We need the swinging half of a current-transformer ring, Ø110 outside, Ø65 window, 28 deep. Datum: window centre, x to the hinge, y up, z along the cable, mm.
- Lower half: rim at y -0.2; sockets 22.9 along z, from |x| 35.2, down to y -2.7.
- Hinge pin Ø3 x 22 at (57, -1), fixed in a knuckle R4.2, 7 wide. A stop face on it lies 48° below x, 8.5-11 from the pin; the ring opens 92°.
- Latch wire Ø2 bears at (-57.9, 10) with up to 300 N; its legs are 16.4 apart.
- Core R40-46, |z| 8; formers to R49, |z| 11.3, flanges at y 4, with a saddle 2 wide at x 0 that bears on the spring, and posts out to R51.2 whose terminal pins end at |z| 7.5. They float 1.5 toward the split when open.
- Leaf spring behind them, 39.5 x 21, 47 N.
- Front cover 1.5 thick; label 22 x 15 on top.
- Link Ø2.2 slides at x 50.2, z 10, and is gripped at 34°, z -10.

Yearly need 20,000; 660 V, damp, V-0.

The trough, hook, ears and tongues all have to keep their places to each other, so they are one moulding in PA6 V0, drawn along z.

The joint wall's inner face lies at y 2.5 in the middle, 1.5 mm short of the formers' flanges: that is the float. The rim stands back to y 0.2, and only a 20 x 5 mm land beside the latch reaches the lower rim. The latch then pulls against solid plastic and the cores still touch.

The tongues are 22.6 mm wide, which leaves 0.15 mm a side, with 1.6 mm chamfers to find their sockets. The ears have 3.2 mm eyes, so the half can settle on both joints. Their buttress sits 44° above x and meets the lower stop at 92°.

Two ribs, 40.6 mm apart, keep the leaf in place. The link gets a 2.8 mm slot with rounded corners to slide in, and a finger on the floor to grip its end. A recess 0.8 mm deep protects the label.

The part in CadQuery (millimetres):

```python
"""Upper shell."""

from math import cos, radians, sin, sqrt, tan
import cadquery as cq

R_WINDOW, R_RING, THICK = 32.5, 55, 28
WALL, EDGE_R, DRAFT = 2.5, 1.2, 1
REBATE, LEDGE = 1.5, 0.6  # the step on which a cover stops, flush with the face
RIM = 0.2  # each rim stands back from the split, so that nothing prises the hinge
SEAT, SEAT_X = (20, 5), -51.5  # beside the latch the rims meet, and the bail pulls against them
LAP_X, LAP_W, LAP_DEPTH, LAP_LEAD = 35.5, 22.6, 2.5, 1.6  # 9.6 of creepage from window to core
PLAY = 0.2
FACE = THICK / 2
FLOOR, LAND = FACE - WALL, FACE - REBATE
LEAN = LAND * tan(radians(DRAFT))  # of an inside wall, from its end to the middle
PAD_W, PAD_TOP = 30.5, 54.5
RECESS, RECESS_DEPTH = (24, 23.5), 0.8
HINGE = (57, -1)
EAR_R = 3
EAR_TOP = 13
EAR_X = HINGE[0] + EAR_R
KEYHOLE = [(54, 11.2), (55, 4.9), (56.4, 4.3), (56.4, HINGE[1]), (58, HINGE[1]), (58, 11.2)]
KNUCKLE_R, KNUCKLE_W, EAR_WEB = 4.2, 7, 3
KNUCKLE_ROOM = KNUCKLE_R + 0.3
PIN_L = 22
EYE_D = 3.2
STOP_ARM = 11
STOP_ANGLE = 44
BOSS_W = 11.7
CATCH = (-57.9, 10)  # the bail's seat in the hook
HOOK = [(-53, 1), (-53, 9.3), (CATCH[0], 9.3), (CATCH[0], 10.4), (-61.8, 10.4), (-61.8, 4), (-58, 1)]
POCKET = (6, 1.8, 7)
HOOK_POCKET = (-56.8, 5.5)
WIRE = 2
CORE_IN, CORE_OUT, CORE_W = 40, 46, 16
CORE_MID = (CORE_IN + CORE_OUT) / 2
POLE_ROOM = (CORE_IN - 1.3, CORE_OUT + 0.8)  # wider inside, where the nylon's swelling closes it
FLANGE_Y = 4
SADDLE_W = 2
FLOAT = 1.5  # the upper core stands out this far while the ring is open
LEAF_STOP = (21.3, 46)
LINK_D, LINK_X, LINK_Z, MOUTH_R = 2.2, 50.2, 10, 0.8
SLIP_W = LINK_D + 0.6  # sliding in the upper joint wall
CLIP, CLIP_X, CLIP_ANGLE = (1.2, 5, 5), 49.1, 34  # a finger in the upper shell grips its other end against the wall


def half_ring(inset, joint, z=0):
    """Outline of a half ring, inset from the case's outside and cut off short of the split."""
    outer, inner, top = R_RING - inset, R_WINDOW + inset, PAD_TOP - inset
    x_out, x_in = sqrt(outer**2 - joint**2), sqrt(inner**2 - joint**2)
    # the pad's sides rise at 65 degrees and leave the ring at (x, y)
    c, s = cos(radians(65)), sin(radians(65))
    foot_x, foot_y = PAD_W / 2 - inset, top - 3
    along = foot_x * c - foot_y * s
    rise = along + sqrt(along**2 + outer**2 - foot_x**2 - foot_y**2)
    x, y = foot_x - rise * c, foot_y + rise * s
    top_x = foot_x - 3 * c / s
    return (
        cq.Workplane("XY", origin=(0, 0, z))
        .moveTo(x_in, joint)
        .lineTo(x_out, joint)
        .threePointArc((0.8 * outer, 0.6 * outer), (x, y))
        .lineTo(top_x, top)
        .lineTo(-top_x, top)
        .lineTo(-x, y)
        .threePointArc((-0.8 * outer, 0.6 * outer), (-x_out, joint))
        .lineTo(-x_in, joint)
        .threePointArc((0, inner), (x_in, joint))
        .close()
    )


def sink(outline, depth):
    """Hollow that narrows downwards from its outline and keeps the corners sharp."""
    bottom = outline.offset2D(-depth * tan(radians(DRAFT)), "intersection")[0]
    return cq.Workplane(obj=cq.Solid.makeLoft([outline, bottom.translate(cq.Vector(0, 0, -depth))]))


def joint_wall():
    """Distance from the split to the inside of the wall that keeps the former in."""
    return FLANGE_Y - LEAN - FLOAT


def link_slot():
    """Leads the link through a joint wall, over the tips of the terminal pins. The corners that it bends or slides round are rounded."""
    inside, flare = joint_wall() + PLAY, 2 * MOUTH_R + PLAY
    x, wide = SLIP_W / 2, (SLIP_W + flare) / 2
    low, high = inside - PLAY / 2, inside + PLAY / 2
    points = [
        (x, -FLANGE_Y), (x, -RIM / 2), (wide, -RIM / 2), (wide, RIM / 2), (x, RIM / 2), (x, FLANGE_Y),
        (-x, FLANGE_Y), (-x, high), (-wide, high), (-wide, low), (-x, low),
        (-x, RIM / 2), (-wide, RIM / 2), (-wide, -RIM / 2), (-x, -RIM / 2), (-x, -FLANGE_Y),
    ]
    outline = cq.Wire.makePolygon([cq.Vector(*p) for p in points], close=True)
    corners = [v for v in outline.Vertices() if abs(v.X) < x + PLAY and abs(v.Y) < inside]
    outline = outline.fillet(MOUTH_R, corners).translate(cq.Vector(LINK_X, 0, LAND))
    return sink(outline, LAND - LINK_Z + SLIP_W / 2)


def link_clip():
    """A finger on the upper shell's floor, with a lead-in: the link is pushed down between it and the outer wall."""
    top = CLIP[2] - FLOOR
    lead = (
        cq.Workplane("XZ")
        .polyline([(CLIP_X - 1, top + 3), (CLIP_X + 1, top + 3), (CLIP_X + 1, top - 3)])
        .close()
        .extrude(CLIP[1], both=True)
    )
    return (
        cq.Workplane("XY", origin=(CLIP_X, 0, -FLOOR))
        .placeSketch(cq.Sketch().rect(*CLIP[:2]).vertices().fillet(0.5))
        .extrude(CLIP[2], taper=DRAFT)
        .cut(lead)
        .rotate((0, 0, 0), (0, 0, 1), CLIP_ANGLE)
    )


def coil_room():
    """The hollow of a shell: cover rebate, trough, core windows and the ways of the leads."""
    pole_x = sum(POLE_ROOM) / 2
    poles = (
        cq.Workplane("XY", origin=(0, 0, LAND))
        .pushPoints([(-pole_x, 0), (pole_x, 0)])
        .rect(POLE_ROOM[1] - POLE_ROOM[0], 3 * FLANGE_Y)
        .extrude(-(LAND + CORE_W / 2 + PLAY), taper=DRAFT)
    )
    studs = (  # studs that centre the saddle
        cq.Workplane("XY", origin=(0, CORE_MID, -FLOOR))
        .pushPoints([(-SADDLE_W, 0), (SADDLE_W, 0)])
        .circle(SADDLE_W / 2)
        .extrude(1.2, taper=DRAFT)
    )
    return (
        sink(half_ring(WALL, 0, FACE).val(), REBATE)
        .union(sink(half_ring(WALL + LEDGE, joint_wall(), LAND).val(), LAND + FLOOR))
        .faces("<Z").edges().filter(lambda e: e.Length() > PAD_W).fillet(0.5)
        .union(poles)
        .union(link_slot())
        .cut(studs)
        .cut(link_clip())
    )


def laps():
    """Tongues on the upper rims: they line the poles up and screen them from the window."""
    return (
        cq.Workplane("XZ", origin=(0, RIM, 0))
        .center((LAP_X + CORE_IN) / 2, 0)
        .rect(CORE_IN - LAP_X, LAP_W)
        .extrude(RIM + LAP_DEPTH, taper=DRAFT)
        .faces("<Y").edges("|X").chamfer(LAP_LEAD)
        .mirror("YZ", union=True)
    )


def latch_pocket(top):
    """The hook is cored from below."""
    return (
        cq.Workplane("ZX", origin=(top[0], top[1] - POCKET[2], 0))
        .rect(*POCKET[:2])
        .extrude(POCKET[2], taper=DRAFT)
    )


def buttress(angle, root):
    """One half of the opening stop. Its face points at the pin and is relieved there, so that it bears at its tip."""
    face = [(0, 1), (STOP_ARM - WALL, 0), (STOP_ARM, 0), (STOP_ARM, 1.5)]
    c, s = cos(radians(angle)), sin(radians(angle))
    points = [(HINGE[0] + x * c - y * s, HINGE[1] + x * s + y * c) for x, y in face]
    return cq.Workplane("XY").polyline([*points, root]).close().extrude(KNUCKLE_W / 2, taper=DRAFT)


def hinge_ears():
    return (
        cq.Workplane("XY")
        .moveTo(HINGE[0] - EAR_R, HINGE[1])
        .threePointArc((HINGE[0], HINGE[1] - EAR_R), (EAR_X, HINGE[1]))
        .lineTo(EAR_X, EAR_TOP - 3.5)
        .tangentArcPoint((EAR_X - 3.5, EAR_TOP), relative=False)
        .lineTo(R_RING - 4, EAR_TOP)
        .lineTo(R_RING - WALL, 2 * RIM)
        .lineTo(HINGE[0] - EAR_R, 2 * RIM)
        .close()
        .extrude(FACE, taper=DRAFT)
        .faces(">Z").edges().filter(lambda e: e.Center().x > R_RING - 1).fillet(0.4)
        .union(buttress(STOP_ANGLE, (R_RING + 1, EAR_TOP - 0.5)))
        .mirror("XY", union=True)
    )


def keyholes():
    """Keyholes in both ears. Their necks end at the pin, so that it lies in closed eyes."""
    corners = cq.selectors.NearestToPointSelector((*KEYHOLE[2], 0)) + cq.selectors.NearestToPointSelector(
        (*KEYHOLE[5], 0)
    )
    outline = cq.Sketch().polygon([*KEYHOLE, KEYHOLE[0]]).vertices(corners).fillet(1.6)
    eyes = (
        cq.Workplane("XY", origin=(*HINGE, 0))
        .rect(2 * EAR_R, 2 * (KNUCKLE_ROOM + 1))
        .extrude(PIN_L / 2, taper=DRAFT)
    )
    return (
        cq.Workplane("XY", origin=(0, 0, FACE))
        .placeSketch(outline)
        .extrude(EAR_WEB / 2 - FACE, taper=DRAFT)
        .cut(eyes)
        .mirror("XY", union=True)
    )


# the half ring, rounded along the edges of both faces but not at the split
shell = (
    half_ring(0, -RIM)
    .extrude(FACE, taper=DRAFT)
    .faces(">Z").edges().filter(lambda e: abs(e.Center().y) > WALL).fillet(EDGE_R)
    .mirror("XY", union=True)
    .cut(cq.Workplane("XY").box(3 * R_RING, 2, 2 * THICK).translate((0, RIM - 1, 0)))
)
recess = (
    cq.Workplane("XY", origin=(0, PAD_TOP, 0))
    .box(RECESS[0], 2 * RECESS_DEPTH, RECESS[1])
    .edges("|Y").fillet(0.8)
)
shell = shell.cut(recess)

hook_outline = (
    cq.Sketch()
    .polygon([*HOOK, HOOK[0]])
    .vertices("<X").fillet(1.5)
    .reset()
    .push([(CATCH[0], CATCH[1] + PLAY)])
    .circle(WIRE / 2 + PLAY, mode="s")
    .reset()
)
hook = cq.Workplane("XY").placeSketch(hook_outline).extrude(BOSS_W / 2, both=True, taper=DRAFT)
shell = shell.union(hook).cut(latch_pocket(HOOK_POCKET))

seat = (
    cq.Workplane("XY", origin=(SEAT_X, 0, 0))
    .box(SEAT[1], 2 * RIM, SEAT[0])
    .edges("|Y").fillet(1)
)
shell = shell.union(seat).union(laps())

pin = cq.Workplane("XY", origin=(*HINGE, 0)).circle(EYE_D / 2).extrude(THICK, both=True)
knuckle = cq.Workplane("XY", origin=(*HINGE, 0)).circle(KNUCKLE_ROOM).extrude(KNUCKLE_W / 2 + PLAY, both=True)
shell = shell.union(hinge_ears()).cut(keyholes()).cut(pin).cut(knuckle).cut(coil_room())

ribs = (  # ribs that locate the leaf spring
    cq.Workplane("XY", origin=(0, LEAF_STOP[1] + WALL / 2, -FLOOR))
    .pushPoints([(-LEAF_STOP[0], 0), (LEAF_STOP[0], 0)])
    .rect(2, WALL)
    .extrude(FLOOR + CORE_W / 2, taper=DRAFT)
)

result = shell.union(ribs)
```
